Along the flank of a linear axis, four slot sensors must be held where a flag passes, each adjustable lengthwise, and their leads kept out of the way; 1,200 sets are built a year. From the carrier's tail end (x 0), the flank (y 0) and the bed (z 0), the flank has M3 threads at x 25, 225 and 425, z 13, the flag runs at y 8 with its lower edge at z 33, and the sensors stand at about x 44, 118, 374 and 396. Each stands on a 2 mm spacer, with its fork's root 6.5 mm above its foot, and is drawn down by two M3 screws into a threaded plate 13 wide and 3 thick; three 3.5 mm leads run toward the +x end, where a tie must take the pull of all four, and 20 mm of room is free beside the flank.

Free adjustment along 350 mm suggests a slotted profile, and the same profile can be the cable duct. It is extruded in 6063-T6 and sawn to 460 mm. At 16 mm wide its middle lies at y 8, under the flag. Its top is at z 23, so the fork's root comes to 23 + 2 + 6.5 = 31.5, 1.5 mm below the flag.

The mouth is 10.2 mm wide, and the 13 mm threaded plates pull up under its lips. Two ledges lie 3.3 mm below the lips. Without them a loose plate would drop into the duct, out of reach of its screws. Below the ledges about 13 x 10 mm remains for the leads.

Holes of 6.2 mm in the outer wall let the fixing screws' heads through to the inner wall. A 3.5 mm hole near the +x end takes the cable tie. Walls are 1.3 mm.

CAD program (CadQuery, mm):

```python
"""Sensor rail, from its tail end (x 0); y 0 is its middle, 8 from the flank, and z 0 its top, 23 above the bed."""

import cadquery as cq

CLEAR = {2.5: 2.7, 3: 3.4, 4: 4.5}
DIE_R = 0.5  # corners of the extrusions
DUCT_X, DUCT_L, DUCT_W, DUCT_H, DUCT_TOP = 5, 460, 16, 17, 23  # DUCT_X, like TIE_X, counts from the axis's own zero, 5 before the rail's tail end; DUCT_TOP is the rail's top above the bed
DUCT_WALL, DUCT_MOUTH = 1.3, 10.2
DUCT_SCREWS, DUCT_SCREW_Z, DUCT_ACCESS = (25, 225, 425), 13, 6.2
NUT_SLOT_H, LEDGE_GAP, LEDGE_T = 3.3, 10.6, 1.2  # two ledges carry the nut plates under the lips, within reach of their screws
TIE_X, TIE_Z, TIE_HOLE = 459, 9.4, 3.5  # one tie through the outer wall takes the pull of all the leads


def bar(width, height, top, y=0.0):
    """A sharp-edged bar as long as the rail, its top at the given z."""
    return cq.Workplane("YZ").center(y, top - height / 2).rect(width, height).extrude(DUCT_L)


def inner_edges(body, half_width, z_low, z_high):
    """Selects the lengthwise edges within half_width of the middle, between two heights."""
    return body.edges("|X").edges(
        cq.selectors.BoxSelector((-1, -half_width - 0.05, z_low - 0.05), (DUCT_L + 1, half_width + 0.05, z_high + 0.05))
    )


def duct():
    cavity = bar(DUCT_W - 2 * DUCT_WALL, DUCT_H - 2 * DUCT_WALL, -DUCT_WALL).edges("|X").fillet(DIE_R)
    body = (
        bar(DUCT_W, DUCT_H, 0)
        .edges("|X").fillet(DIE_R)
        .cut(cavity)
        .cut(bar(DUCT_MOUTH, DUCT_WALL, 0))
    )
    body = inner_edges(body, DUCT_MOUTH / 2, 0, 0).fillet(DIE_R)

    ledge_top = -DUCT_WALL - NUT_SLOT_H
    for side in (-1, 1):
        body = body.union(bar((DUCT_W - LEDGE_GAP) / 2, LEDGE_T, ledge_top, side * (DUCT_W + LEDGE_GAP) / 4))
    return inner_edges(body, LEDGE_GAP / 2, ledge_top - LEDGE_T, ledge_top).fillet(DIE_R)


flank = cq.Workplane("XZ", origin=(0, DUCT_W / 2, 0))
screws = [(x, DUCT_SCREW_Z - DUCT_TOP) for x in DUCT_SCREWS]

rail = (
    duct()
    .cut(flank.pushPoints(screws).circle(CLEAR[3] / 2).extrude(DUCT_W))
    .cut(flank.pushPoints(screws).circle(DUCT_ACCESS / 2).extrude(DUCT_W / 2))
    .cut(flank.pushPoints([(TIE_X - DUCT_X, TIE_Z - DUCT_TOP)]).circle(TIE_HOLE / 2).extrude(DUCT_W / 2))
)

result = rail
```
